This half of a toy robot's left arm carries the shoulder joint. Take the shoulder axis at the arm's seam as the datum, with x along the forearm and z up; distances inward run toward the body. The body's socket has its face at 11.1 mm, a 13.5 mm seat for an 11 x 1.5 O-ring down to 12.9, an 11.3 mm bore to 15.9, and behind that a chamber 16 mm across that ends at 19.1. The body closes round the joint in two halves. The arm must turn all the way round and not pull out when 69 N acts sideways on the fist, 59 mm from the axis. The outer arm half has a 4.8 mm boss on the axis, bored for a 2.3 x 8 mm screw, with a 3.9 mm spigot 0.8 high, and 2 mm pegs at (10, -28.5) and (28, -29.5). The fist's stub enters the wrist's end at x = 39, centred at z = -30.6. It is 8 mm high, reaches 1.6 mm inward of the seam, and has a flange 10.8 mm high from x = 33.7 to 35.1. There is 12 mm of room beside the chest and 9.8 beside the thigh. Yearly need: 100,000.

The pull makes 69 x 59 = 4.1 N m at the shoulder, and that decides the joint. As the body closes round it, I can use a solid flange where a push-in joint would need slit prongs. The peg is 11 mm thick and ends 18.6 mm from the seam in a flange of 15 x 2.5 mm, 0.2 mm clear of the ledge. A 0.5 mm fillet relieves the flange's root, which I estimate at about 30 MPa; it needs a pull test. The fillet comes within 0.06 mm of the bore's square edge and would meet it before the flange seats, so I ask the body's designer for a 0.5 mm chamfer there, on both halves. With it the flange seats first, even when the peg lies hard against the bore's side.

The peg's foot needs more than the arm's usual 1.5 mm wall. The arm tips on the rim of the socket's face, 10 mm from the axis, so the flange bears 69 x (59 + 10) / (10 + 6.5) = 290 N, 6.5 mm off the axis. That puts 1.9 N m on the ball's end wall, on which the peg stands. As a plate held at a radius of 9.2 mm, a 1.5 mm wall would see 0.75 x 1900 / (9.2 x 1.5²) = 69 MPa from this, and 0.29 x 290 / 1.5² = 37 MPa from the straight pull of the 290 N. That would make 106 MPa on one side of the peg, and ABS bears some 45. So this wall is 3.5 mm thick, built up from inside. The ball is wider there, and its 1.5 mm side can do little to keep the plate's edge from turning. With the edge free to turn, at a radius of 10.5 mm, the wall sees 1.37 x 1900 / (10.5 x 3.5²) + 0.69 x 290 / 3.5² = 37 MPa, where 3 mm would see 50. The sum leaves out the square corners at the peg's foot and inside, at the wall's edge, which raise the stress locally. The pull test must confirm this too.

The part is moulded in ABS with a 1.5 mm wall, and cemented to the outer half. The peg and the wall at its foot are thicker and set the cooling time; a sink in that wall's face is hidden against the socket, but one at its edge may show on the ball's side. The neck behind the flange is an undercut along the shoulder axis, so the mould needs side slides there. The screw's well, 4.9 mm across at its seat, runs down the middle of the peg. It hides the head inside the body and cores out what would be a thick plug. Two 2.1 mm sockets take the pegs.

CAD program (FreeCAD, mm):

```python
"""Left arm inner."""

import math
import FreeCAD as App
import Part
from FreeCAD import Vector

# the seam lies at y = 0; inward, toward the body, is -y
WALL = 1.5
DRAFT = 1
SHUT_OFF = 3  # draft where a mould's core shuts on its cavity
CORNER_R = 0.8
ROOT_R = 0.4
PLAY = 0.1
SLEEVE = [(-14.5, -9.8, 10.8, 9.7, 7.5, 2.6), (-7, -11, 11.6, 10, 9.6, 2.6), (-1, -11, 11.6, 10, 9.3, 2.5)]
UPPER_ARM = [(-27, 3, 17, 6, 6.5, 2.3), (-18, -2.5, 13, 7, 7, 2.3), (-8, -7, 9, 7, 6.5, 2.3)]
FOREARM = [(0.5, -31, -25, 2.5, 3, 2), (2.5, -35, -21, 6, 6.6, 2.2), (8, -38.5, -18, 8.5, 9.4, 2.5), (17, -41, -16.5, 9.4, 11.5, 2.7), (28, -42.2, -17, 9.5, 12.7, 2.7), (37.5, -42, -18.3, 9.3, 13, 2.6)]
CUFF = [(30, -41, -19.2, 8.3, 12, 2.6), (35, -41, -19.2, 8.3, 12, 2.6), (40, -40.8, -19.8, 7.6, 11.9, 2.6)]
CLEAR_D, WELL_D, COLUMN_D = 2.5, 4.9, 7.4
SPIGOT = (3.9, 0.8)  # diameter, height; it centres a boss in the column opposite
SEAT = 2.4  # from the parting to the screw's head
PEG_D, PEG_FLANGE_D, PEG_FLANGE_T, PEG_FILLET, PEG_SEAT_X = 11, 15, 2.5, 0.5, 28.6
PEG_WALL = 3.5  # the ball's end wall, on which the peg stands
TRIM_PEG_D = 2
ARM_X = 44.5
PEG_L = ARM_X - PEG_SEAT_X + 2 * PLAY + PEG_FLANGE_T  # from the arm's seam to the end of the shoulder's peg
BALL = [(-10.8, 10.4), (-6, 12.9), (0, 13.6), (5.5, 12.2), (9.8, 7.6)]  # (y, radius)
SLEEVE_Z, FOREARM_END, WRIST_X = -13.3, 36.5, 39
ARM_SCREWS = [(0, 0)]  # hidden in the shoulder's peg
ARM_PEGS = [(10, -28.5), (28, -29.5)]
FIST_Y, FIST_Z = 3.4, -30.6
STUB = (3.9, 4, 5, 5.4)  # length, half height, depth, half height of the flange


def spline(points, start, end):
    """A cubic spline through points at even parameters, with the given rates of change at its ends."""
    last = len(points) - 1
    steps = [(points[0] + start * (1 / 3), 0.0)]
    for i in range(1, last):
        a = 1 / 4 if i == 1 else 1 / 6
        c = 1 / 4 if i == last - 1 else 1 / 6
        g, f = steps[-1]
        m = 1 - a - c - a * f
        steps.append(((points[i] - g * a) * (1 / m), c / m))
    poles = [points[-1], points[-1] - end * (1 / 3)]
    for g, f in reversed(steps):
        poles.append(g - poles[-1] * f)
    poles.append(points[0])
    poles.reverse()
    curve = Part.BSplineCurve()
    curve.buildFromPolesMultsKnots(poles, [4] + [1] * (last - 1) + [4], [float(k) for k in range(last + 1)], False, 3)
    return curve.toShape()


def arch(z, x0, x1, deep, n, past=0.0, spans=14):
    """Half a section at height z: from x0 to x1 on the parting, deep inward. n: 2 an ellipse, 6 nearly square."""
    middle, half = (x0 + x1) / 2, (x1 - x0) / 2
    lean = min(math.tan(math.radians(1.3 * DRAFT)) * deep, 0.6 * half)
    turns = [k * math.pi / 400 for k in range(401)]
    rise = [abs(math.sin(t)) ** (2 / n) if 0 < k < 400 else 0 for k, t in enumerate(turns)]
    fine = [Vector(middle + (half - lean * r) * math.copysign(abs(math.cos(t)) ** (2 / n), math.cos(t)), past - (deep + past) * r, z) for t, r in zip(turns, rise)]
    run = [0.0]
    for a, b in zip(fine, fine[1:]):
        run.append(run[-1] + (b - a).Length)
    points, i = [fine[0]], 0
    for k in range(1, spans):
        s = run[-1] * k / spans
        while run[i + 1] <= s:
            i += 1
        points.append(fine[i] + (fine[i + 1] - fine[i]) * ((s - run[i]) / (run[i + 1] - run[i])))
    points.append(fine[-1])
    start, end = [Vector(-lean, -way * deep, 0).normalize() * (run[-1] / spans) for way in (1, -1)]
    return Part.Wire([spline(points, start, end), Part.LineSegment(points[-1], points[0]).toShape()])


def even(rows):
    """Rows at even steps, each with its rates of change, on curves that pass through the given ones without overshoot."""
    steps = [math.hypot(b[0] - a[0], max(abs(v - u) for u, v in zip(a[1:4], b[1:4]))) for a, b in zip(rows, rows[1:])]
    rates = [[(v - u) / h for u, v in zip(a, b)] for a, b, h in zip(rows, rows[1:], steps)]
    slopes = [rates[0], *([2 * p * q / (p + q) if p * q > 0 else 0 for p, q in zip(a, b)] for a, b in zip(rates, rates[1:])), rates[-1]]
    count = 2 * len(rows) - 1
    for i in range(count):
        s, k = i * sum(steps) / (count - 1), 0
        while k < len(steps) - 1 and s > steps[k]:
            s, k = s - steps[k], k + 1
        t, h = s / steps[k], steps[k]
        ends = list(zip(rows[k], rows[k + 1], slopes[k], slopes[k + 1]))
        yield ([(1 + 2 * t) * (1 - t) ** 2 * a + t * (1 - t) ** 2 * h * p + t * t * (3 - 2 * t) * b + t * t * (t - 1) * h * q for a, b, p, q in ends],
               [6 * t * (1 - t) * (b - a) / h + (1 - t) * (1 - 3 * t) * p + t * (3 * t - 2) * q for a, b, p, q in ends])


def body(rows, grow=0.0):
    """The inner half of a sculpted body, lofted along z. grow: its skin moved out, or in for the room inside it."""
    sections = []
    for (z, x0, x1, deep, n), rate in even([(*r[:4], r[5]) for r in rows]):
        slopes = [-rate[1] / rate[0], rate[2] / rate[0], rate[3] / rate[0]]
        mean = sum(slopes) / 3
        shift = -grow * mean / math.hypot(1, mean)
        left, right, out = (s * shift + grow * math.hypot(1, s) for s in slopes)
        sections.append(arch(z + shift, x0 - left, x1 + right, deep + out, n, 0.3 * (grow < -1)))
    return Part.makeLoft(sections, True, False, False, 8)


def lying(shape):
    """A body turned so that its rows run along x and their widths along z."""
    return shape.mirror(Vector(0, 0, 0), Vector(1, 0, -1))


def prism(x0, x1, z0, z1, start=-1.0, end=48.0, true=0.0, draft=DRAFT, grow=0.0):
    """A frame drawn out inward, from depth start to end. It is true to size at depth true, and narrows inward by draft."""
    sections = []
    for d in (start, end):
        g = grow - (d - true) * math.tan(math.radians(draft))
        corners = [(x0 - g, z0 - g), (x1 + g, z0 - g), (x1 + g, z1 + g), (x0 - g, z1 + g), (x0 - g, z0 - g)]
        sections.append(Part.makePolygon([Vector(x, -d, z) for x, z in corners]))
    return Part.makeLoft(sections, True, True)


def post(x, z, start, end, d, draft=DRAFT):
    """A round post along y, d across at depth start, that narrows toward depth end by draft."""
    length = end - start
    return Part.makeCone(d / 2, d / 2 - length * math.tan(math.radians(draft)), length, Vector(x, -start, z), Vector(0, -1, 0))


def coved(room, radius, walls, spots):
    """A shell's room less the posts that stand in it at spots, with a radius at their roots."""
    left = room.cut(walls)
    roots = [e for e in left.Edges if e.BoundBox.YMax < -0.6
             and any(math.hypot(e.CenterOfMass.x - x, e.CenterOfMass.z - z) < 2.5 for x, z in spots)]
    return left.makeFillet(radius, roots)


def trimmed(room, limit, radius):
    """What lies of a room within a limit, with a radius where the two meet."""
    left = room.common(limit).Solids[0]
    if not radius:
        return left
    skin = limit.Shells[0]
    rim = [e for e in left.Edges if e.CenterOfMass.y < -0.6 and Part.Vertex(e.CenterOfMass).distToShape(skin)[0] < 0.01]
    return left.makeFillet(radius, rim)


def wells(spots):
    cuts = []
    for x, z in spots:
        cuts += [post(x, z, SEAT, 30, WELL_D, -DRAFT), post(x, z, 0.5, SEAT + 1, CLEAR_D, -DRAFT)]
    return cuts


def ball(grow=0.0):
    rim = [Vector(r + grow * (1 - (y / 14) ** 2 / 2), y * (1 + grow / 11), 0) for y, r in BALL if y <= 0][::-1]
    crown = Part.BSplineCurve()
    crown.interpolate(Points=rim, InitialTangent=Vector(-0.03, -1, 0), FinalTangent=rim[-1] - rim[-2] + Vector(-1.5, 0, 0))
    corners = [rim[-1], Vector(0, rim[-1].y - 0.25, 0), Vector(0, 0, 0), rim[0]]
    edges = [crown.toShape()] + [Part.LineSegment(a, b).toShape() for a, b in zip(corners, corners[1:])]
    return Part.Face(Part.Wire(edges)).revolve(Vector(0, 0, 0), Vector(0, 1, 0), 360)


def arm_body(grow=0.0):
    corner = CORNER_R if grow < 0 else 0
    limb = ball(grow)
    for part in (
        trimmed(body(SLEEVE, grow), prism(-20, 20, SLEEVE_Z, 5, grow=grow), corner),
        body(UPPER_ARM, grow),
        trimmed(lying(body(FOREARM, grow)), prism(-5, FOREARM_END, -50, -10, grow=grow * 0.8), corner),
    ):
        limb = limb.fuse(part).removeSplitter()
    return limb


def shoulder_peg():
    """The shoulder's peg."""
    r, y, f = PEG_D / 2, PEG_FLANGE_T - PEG_L, PEG_FILLET
    flange = [Vector(r, -10, 0), Vector(0, -10, 0), Vector(0, -PEG_L, 0), Vector(PEG_FLANGE_D / 2 - 0.05, -PEG_L, 0), Vector(PEG_FLANGE_D / 2, y, 0), Vector(r + f, y, 0)]
    edges = [Part.LineSegment(a, b).toShape() for a, b in zip(flange, flange[1:])]
    bend = f * (1 - math.sqrt(0.5))
    edges.append(Part.Arc(Vector(r + f, y, 0), Vector(r + bend, y + bend, 0), Vector(r, y + f, 0)).toShape())
    edges.append(Part.LineSegment(Vector(r, y + f, 0), flange[0]).toShape())
    return Part.Face(Part.Wire(edges)).revolve(Vector(0, 0, 0), Vector(0, 1, 0), 360)


def arm_skin():
    skin = arm_body()
    skin = skin.fuse(lying(body(CUFF)).common(prism(20, WRIST_X, -50, -10))).removeSplitter()
    skin = skin.fuse(shoulder_peg()).removeSplitter()
    return skin.cut(wells(ARM_SCREWS))


def arm_hollow():
    long, half, deep, _ = STUB
    room = arm_body(-WALL).cut(post(0, 0, -BALL[0][0] - PEG_WALL, 15, 30))  # leaves the thicker wall at the peg's foot
    columns = [post(x, z, -1, 30, COLUMN_D, -DRAFT) for x, z in ARM_SCREWS]  # what the screws' heads bear on
    sockets = [post(x, z, -1, 15, 4.2, -0.6) for x, z in ARM_PEGS]
    hollow = coved(room, ROOT_R, columns + sockets, ARM_SCREWS + ARM_PEGS)
    floor = deep - FIST_Y + PLAY
    stub = prism(WRIST_X - long - 2, WRIST_X + PLAY, FIST_Z - half, FIST_Z + half, -0.3, floor, floor, SHUT_OFF)  # for the fist's stub
    recesses = [post(x, z, -2, SPIGOT[1] + 0.2, SPIGOT[0] + 0.3) for x, z in ARM_SCREWS]  # for the spigots opposite
    holes = [post(x, z, -1, 6.5, TRIM_PEG_D + PLAY, 0.5) for x, z in ARM_PEGS]
    return hollow.multiFuse([stub] + recesses + holes).removeSplitter()


def make_left_arm_inner():
    return arm_skin().cut(arm_hollow()).removeSplitter()


result = make_left_arm_inner()
Part.show(result)
```
